- Lowest drum of a dose counter. It turns with a screw, and one turn is 100 µL, to be read to 5 µL or finer. Once a turn it moves the next dial by one digit through a pinion.
- Heights are from its underside, which runs 0.05 mm above a fixed shelf. The next dial starts at 5.95.
- Screw: 10 mm across with two flats, 9.2 mm apart.
- Pinion: 8 teeth, module 0.75, axis 10.5 mm behind the screw's. Four teeth reach down to 4.1, the four between them to 5.2. One carry is a quarter turn; between carries the pinion must stay locked.
- A fixed marker stands in front, 1.9 mm left of centre as seen from the front, 8.45 mm forward of the axis, at 1.6 to 2.8.
- At reading zero the flats face sideways, and the carry was centred 18° earlier. The reading rises as the screw turns anticlockwise, seen from above.
- 10,000 a year.

Reading sets the diameter. A drum of 16.1 mm has 50.6 mm round it, so 50 marks stand 1 mm apart and each is worth 2 µL. Every fifth mark is longer. The drum still clears the marker.

The ten long marks look alike, so without figures the dial could not show which 10 µL step it stands at. I have the figures 0 to 9 laser-marked on the drum, upright and rising to the left as seen from the front. The 0 belongs to the long mark 148° anticlockwise from the middle of the notch, seen from above; that one stands at the marker when the carry ends. Each figure is centred 2.5 mm to the left of its long mark, half way to the next, so the figure at the marker names the step. When a long mark itself is at the marker, the figure to its left counts. To the right of its mark, the 6 would stand at the marker at 56 µL already, and could be read as 66. The figures are 2 mm tall, at 2.8 to 4.8, and 1 mm wide. There they stand 0.2 mm above the short marks, and the 4 misses the notch by 0.15 mm.

On top are two teeth of module 0.75, spaced for a 20-tooth wheel, with a notch 1.2 mm deep between them. As they pass, they turn the pinion by two teeth, a quarter turn. For the rest of the turn two of its long teeth straddle the plain drum and cannot rotate, so the next digit stays still.

Two flat pads in the 10.2 mm bore slip over the screw's flats, 0.02 mm clear on each side. They are set so that the carry ends at zero. I mould the dial in white acetal along its axis, since teeth and marks all open to an end face. Figures on the drum's side would not, so they are lasered afterwards. That takes a laser-markable grade, as plain white acetal shows only a faint mark. The gate sits in a pocket 0.7 mm deep, so its stub cannot rub on the dial above.

CAD program (build123d, mm):

```python
"""Fine dial."""

from math import asin, degrees
from build123d import *

PLAY = 0.2
GATE_SUNK = 0.7  # keeps a gate's vestige under the thrust face round it
MARKER_Y = 1.9
SPINDLE_D = 10
FLATS = 9.2
DIAL_R = 8.05
FINE_H = 5
CARRY_H = 0.9
NOTCH_H = 1.2
READING = (1, 2, 5)
DIAL_TOOTH = [(6.53, 0.56), (7.28, 0.58), (8.02, 0.3)]  # module 0.75, 20 teeth
DIAL_GATE_X = -5.8
UP = (Align.CENTER, Align.CENTER, Align.MIN)
CUT = Mode.SUBTRACT


def block(x, y, z):
    """A box between limits; a single y stands for both sides."""
    y = y if isinstance(y, tuple) else (-y, y)
    return Solid.make_box(x[1] - x[0], y[1] - y[0], z[1] - z[0], Plane((x[0], y[0], z[0])))


def both(solid):
    """A feature and its twin on the other side."""
    return [solid, solid.mirror(Plane.XZ)]


def tooth(flank):
    """One tooth along X, from the axis out."""
    other = [(x, -y) for x, y in flank]
    with BuildSketch() as shape:
        with BuildLine():
            ThreePointArc(*other)
            Line(other[-1], flank[-1])
            ThreePointArc(*flank[::-1])
            Polyline(flank[0], (0, 0), other[0])
        make_face()
    return shape.sketch


def dial(foot, height, ticks):
    """A drum with its scale, and on top the two carry teeth with the notch between them."""
    top, root = foot + height, DIAL_TOOTH[0][0] + 0.05
    marker = 162 - degrees(asin(MARKER_Y / DIAL_R))
    with BuildPart() as drum:
        with Locations((0, 0, foot)):
            Cylinder(DIAL_R, height, align=UP)
        with BuildSketch(Plane.XY.offset(top)):
            Polygon((0, 0), (10, -1.58), (10, 1.58), align=None)
            with PolarLocations(0, 2, -9, 36):
                add(tooth(DIAL_TOOTH), mode=CUT)
        extrude(amount=-NOTCH_H, mode=CUT)
        Cylinder(root, top + CARRY_H, align=UP)
        with BuildSketch(Plane.XY.offset(top)):
            with PolarLocations(0, 2, -9, 36):
                add(tooth(DIAL_TOOTH))
        extrude(amount=CARRY_H)
        for count, length in ticks:
            with BuildSketch(Plane.XY.offset(foot)):
                with PolarLocations(DIAL_R, count, marker):
                    RegularPolygon(0.15, 4)
            extrude(amount=length, mode=CUT)
        if foot:  # only on the dials above this one: the gear that a pinion drives
            with BuildSketch():
                with PolarLocations(0, 20, 9):
                    add(tooth(DIAL_TOOTH))
            extrude(amount=foot)
        Hole((SPINDLE_D + PLAY) / 2)
        with Locations((DIAL_GATE_X, 0, top + CARRY_H)):  # gate pocket
            Box(2.4, 2.4, 2 * GATE_SUNK, mode=CUT)
    return drum.part


def showing(digit):
    return Rot(0, 0, 36 * digit + 18)


with BuildPart() as fine:
    add(dial(0, FINE_H, [(50, 2.6), (10, 3.4)]))  # the figures 0 to 9 are lasered on later, half way between the long marks
    with Locations(showing(READING[2]).inverse()):  # slips over the screw's flats
        add(both(block((-2.5, 2.5), (FLATS / 2 + 0.02, 5.5), (0, FINE_H + CARRY_H))))

result = fine.part
```
